- A robot's wrist is a fork that tilts on the tip of its forearm. This part, one from each side, is the pivot.
- Datum: the outer face of the fork's cheek. The cheek has a 30 mm bore, 19 mm deep, and six M4 tapped holes on a 55 mm circle.
- In the forearm, a taper roller bearing with a 25 mm bore, 15 mm wide, begins 31 mm in. A lip seal for a 30 mm shaft runs from 22 to 29 mm in.
- The part must press the bearing's inner ring inward. Shims under it, 0.46 mm nominal, set the preload.
- Load at the bearing: about 1 kN in normal work, about 20 kN if the robot stalls against a stop.
- A moving cable sleeve passes 11 mm outside the datum.
- It must come out again for service. 600 a year.

One stepped piece does everything here: flange, cheek journal, seal track and bearing seat. A loose pin with a separate cap would add a joint in the path that sets the preload.

The 30 mm journal runs on as the seal's track and ends in a shoulder 31.46 mm under the flange. That is the bearing's depth plus the nominal shim, so a thinner shim pushes the inner ring further in. At the cheek's inner face a stall bends the journal with 20 kN × 19.5 mm = 390 N m, or 147 MPa. 42CrMo4 takes that easily. It is turned, hardened on the seal's track, and ground there and on the bearing seat.

The flange is 7 mm thick and its six screw heads are sunk, which keeps everything clear of the sleeve. Two tapped M4 holes jack the trunnion out of its fit, and two plain holes take a pin wrench to line up the screws.

CAD program (OpenSCAD, mm):

```openscad
/* Wrist trunnion. One from each side, through the wrist's cheek into a bearing in the forearm; a pin wrench lines up its screws, and two tapped holes jack it out. z = 0 is the flange's underside, which lies on the shims, 0.46 outside the cheek's face; z points outward. */

$fn = 192;
eps = 0.01;

LEAD = 0.6;  // lead-in of bores and spigots
SLIP = 0.04;  // off the diameter of a loose spigot; the journal here has half of it
M4_CLEAR = 4.5;

TAPER_BORE = 25;
TAPER_WIDE = 15;
SEAL_SHAFT = 30;
TRUNNION_SHIM = 0.46;
TIP_SEAT = 15;  // the inner end of each bearing; this and PIVOT_FACE, the cheek's outer face, are measured from the forearm's middle plane
PIVOT_BOSS = 66;
PIVOT_FACE = 61;
TRUNNION_THICK = 7;
TRUNNION_CIRCLE = 55;
JACK_CIRCLE = 38;

M4_SINK = [7.5, 4.2];  // diameter, depth
TRUNNION_SHOULDER = PIVOT_FACE + TRUNNION_SHIM - TIP_SEAT - TAPER_WIDE;
TRUNNION_END = TRUNNION_SHOULDER + TAPER_WIDE + 2;
TRUNNION_SECTION = [
    [0, -TRUNNION_END],
    [TAPER_BORE / 2, -TRUNNION_END, LEAD],
    [TAPER_BORE / 2, -TRUNNION_SHOULDER],
    [SEAL_SHAFT / 2 - SLIP / 4, -TRUNNION_SHOULDER, LEAD],
    [SEAL_SHAFT / 2 - SLIP / 4, 0],
    [PIVOT_BOSS / 2, 0, 0.3],
    [PIVOT_BOSS / 2, TRUNNION_THICK, LEAD],
    [0, TRUNNION_THICK]
];

function xy(p) = [p[0], p[1]];
function toward(p, q, d) = xy(p) + d * (xy(q) - xy(p)) / norm(xy(q) - xy(p));

// A polygon's corners; [a, b, c] is broken by a chamfer of c.
function chamfered(points) = let (n = len(points)) [
    for (i = [0 : n - 1])
        let (p = points[i], before = points[(i + n - 1) % n], after = points[(i + 1) % n])
            each len(p) > 2 ? [toward(p, before, p[2]), toward(p, after, p[2])] : [p]
];

module circle_of(diameter, count, first = 0) {
    for (k = [0 : count - 1])
        rotate([0, 0, first + 360 * k / count])
            translate([diameter / 2, 0, 0])
                children();
}

module drilled(diameter) {
    translate([0, 0, -eps])
        cylinder(d = diameter, h = TRUNNION_THICK + 2 * eps);
}

module counterbored(diameter, wide, sunk) {
    drilled(diameter);
    translate([0, 0, TRUNNION_THICK - sunk])
        cylinder(d = wide, h = sunk + eps);
}

difference() {
    rotate_extrude()
        polygon(chamfered(TRUNNION_SECTION));

    // screws
    circle_of(TRUNNION_CIRCLE, 6, 30)
        counterbored(M4_CLEAR, M4_SINK[0], M4_SINK[1]);

    // tapped M4 jack holes
    circle_of(JACK_CIRCLE, 2, 90)
        drilled(4);

    // pin wrench holes
    circle_of(TRUNNION_CIRCLE, 2, 120)
        drilled(4);
}
```
